- Holds a wireless sensor beside one rail of a 19-inch rack, facing the aisle. One part must suit either rail.
- Datum: rail face, midway between two screw holes at ±15.875 mm along the rail. M6 or 10-32 screws, 14 mm washers, 0.8 N m; 5 mm of sideways setting.
- Sensor: 49 mm along the rail, 53 across, 23.5 deep, 48 g. Its centre is 39.5 mm outboard, its back 5 mm forward. The front stays uncovered.
- A 9 mm plug enters the middle of the sensor's lower side, 11.75 mm from its back.
- Neighbouring panels start 22.6 mm above and below the datum and reach 8.75 mm outboard.
- Sensor swapped from the front by bare hand, 25 N at most; the back may be blocked. It mustn't creep out under vibration.
- 20 N toward the rack or downward at the outer edge.
- -20 to 40 °C; 300 a year.

At 300 a year a mould with slides won't pay, so this is one filament print in black PETG. It prints on its back, with the layers along the 3.6 mm ear that takes the bending.

The ear is 43.65 mm wide and clears the neighbouring panels. Its 6.5 x 13 mm slots give the sideways setting. The box is taller than the gap between those panels, so it starts 10.8 mm outboard, past their ends.

The pocket is 0.4 mm loose. Two tongues in the outer wall, 2.2 mm thick, press the sensor against the inner one and should grip with about 12 N, to be tested. A ledge at 5 mm seats the sensor.

Square 18 mm windows in the upper and lower walls let finger and thumb slide the sensor forward. Either passes the plug, so half a turn suits the other rail. Rounded window corners and 45 degree shoulders over the tongues avoid print support.

The part in CadQuery (millimetres):

```python
"""Cradle.

X runs along the rail, Y outboard and Z toward the aisle. The origin is in the plane of the rail face,
at the middle of the box, 39.7 mm outboard of the datum between the screw holes.
"""

import cadquery as cq

SENSOR_W = 49
SENSOR_L = 53
PLAY, WALL = 0.2, 2.2
POCKET_W, POCKET_L = SENSOR_W + 2 * PLAY, SENSOR_L + 2 * PLAY
BOX_W, BOX_L, BOX_H = POCKET_W + 2 * WALL, POCKET_L + 2 * WALL, 28.4
CORNER_R, LEAD_IN = 2.2, 0.3
BED_CHAMFER = 0.4  # keeps the first layer from spreading
FLOOR, FINGER_D = 2, 22  # floor, with a hole to push the sensor out where the rail leaves it open
LEDGE_Z, LEDGE_W = 5, 4  # a ledge round the floor sets the sensor's face level with the rim
NEAR_LEDGE_W = 14  # wider behind the ear, whose root it stiffens
WINDOW_W, WINDOW_H, WINDOW_R, WINDOW_TOP = 18, 18, 4, 24.4
TONGUE_L, TONGUE_H, SLIT, FLOOR_SLIT, POST_W = 17, 21, 1, 2, 9
ARCH_RISE = 3.6  # 45 degree shoulders leave only a short bridge over each tongue
RIB_X, RIB_Z, RIB_CREST, RIB_RAMP = 7, 8, 3, 9  # a half-round rib at each tip
RIB_BITE = 1  # how far the sensor bends each tongue
RACK_U, HOLE_PITCH = 44.45, 31.75
EAR_W, EAR_L, EAR_T = RACK_U - 0.8, 21.5, 3.6
EAR_EDGE_R, EAR_ROOT_R = 1, 1
SLOT_W, SLOT_L, SLOT_OFFSET = 6.5, 13, 10.8
RIB_R = 2 * PLAY + RIB_BITE
TIP_X = POST_W / 2 + SLIT
ROOT_X = TIP_X + TONGUE_L

# Ear
ear = (
    cq.Workplane("XY", origin=(0, -BOX_L / 2 - EAR_L, 0))
    .box(EAR_W, BOX_L / 2 + EAR_L, EAR_T, centered=(True, False, False))
    .edges("|Z and <Y").fillet(CORNER_R)
    .faces(">Z").edges("not >Y").fillet(EAR_EDGE_R)
)

# Box, blended into the ear
box = (
    cq.Workplane("XY")
    .box(BOX_W, BOX_L, BOX_H, centered=(True, True, False))
    .edges("|Z").fillet(CORNER_R)
)
ear_root = cq.selectors.BoxSelector(
    (-EAR_W / 2 - 0.1, -BOX_L / 2 - 0.1, BED_CHAMFER),
    (EAR_W / 2 + 0.1, -BOX_L / 2 + 0.1, EAR_T + EAR_ROOT_R),
)
cradle = (
    ear.union(box)
    .edges(ear_root).fillet(EAR_ROOT_R)
    .faces("<Z").edges().chamfer(BED_CHAMFER)
)

# Pocket with a lead-in, the ledge and the finger hole
pocket = (
    cq.Workplane("XY", origin=(0, 0, LEDGE_Z))
    .rect(POCKET_W, POCKET_L)
    .extrude(BOX_H)
)
mouth = cq.selectors.BoxSelector(
    (-POCKET_W / 2 - 0.1, -POCKET_L / 2 - 0.1, BOX_H - 0.1),
    (POCKET_W / 2 + 0.1, POCKET_L / 2 + 0.1, BOX_H + 0.1),
)
cradle = cradle.cut(pocket).faces(">Z").edges(mouth).chamfer(LEAD_IN)
well = (
    cq.Workplane("XY", origin=(0, (NEAR_LEDGE_W - LEDGE_W) / 2, FLOOR))
    .rect(POCKET_W - 2 * LEDGE_W, POCKET_L - LEDGE_W - NEAR_LEDGE_W)
    .extrude(LEDGE_Z)
    .edges("|Z").fillet(CORNER_R)
)
finger_hole = cq.Workplane("XY").circle(FINGER_D / 2).extrude(LEDGE_Z)
cradle = cradle.cut(well).cut(finger_hole)

# A window in each side wall, so that it suits either rail
windows = (
    cq.Workplane("YZ", origin=(0, 0, WINDOW_TOP - WINDOW_H / 2))
    .rect(WINDOW_W, WINDOW_H)
    .extrude(BOX_W / 2, both=True)
    .edges("|X").fillet(WINDOW_R)
)
cradle = cradle.cut(windows)

# Slits free each tongue from the floor, the post and the rim
floor_slit = (
    cq.Workplane("XY", origin=(POST_W / 2, POCKET_L / 2 - FLOOR_SLIT, 0))
    .box((POCKET_W - POST_W) / 2, FLOOR_SLIT, LEDGE_Z, centered=False)
)
foot, crown = TONGUE_H + SLIT, TONGUE_H + SLIT + ARCH_RISE
wall_slit = (
    cq.Workplane("XZ", origin=(0, BOX_L / 2, 0))
    .polyline([
        (POST_W / 2, 0), (TIP_X, 0), (TIP_X, TONGUE_H), (ROOT_X, TONGUE_H), (ROOT_X, foot),
        (ROOT_X - ARCH_RISE, crown), (POST_W / 2 + ARCH_RISE, crown), (POST_W / 2, foot),
    ])
    .close()
    .extrude(WALL)
)
for slit in (floor_slit, wall_slit):
    cradle = cradle.cut(slit).cut(slit.mirror("YZ"))

# Grip ribs, with a long ramp toward the mouth
rib = (
    cq.Workplane("XZ", origin=(RIB_X, POCKET_L / 2, RIB_Z))
    .polyline([(0, -RIB_R), (RIB_R, 0), (RIB_R, RIB_CREST), (0, RIB_CREST + RIB_RAMP)])
    .close()
    .revolve(360, (0, 0), (0, 1))
)
cradle = cradle.union(rib).union(rib.mirror("YZ"))

# Screw slots, square-edged to give the washers a full seat
slots = (
    cq.Workplane("XY", origin=(0, -BOX_L / 2 - SLOT_OFFSET, 0))
    .pushPoints([(-HOLE_PITCH / 2, 0), (HOLE_PITCH / 2, 0)])
    .slot2D(SLOT_L, SLOT_W, 90)
    .extrude(EAR_T)
)
result = cradle.cut(slots)
```
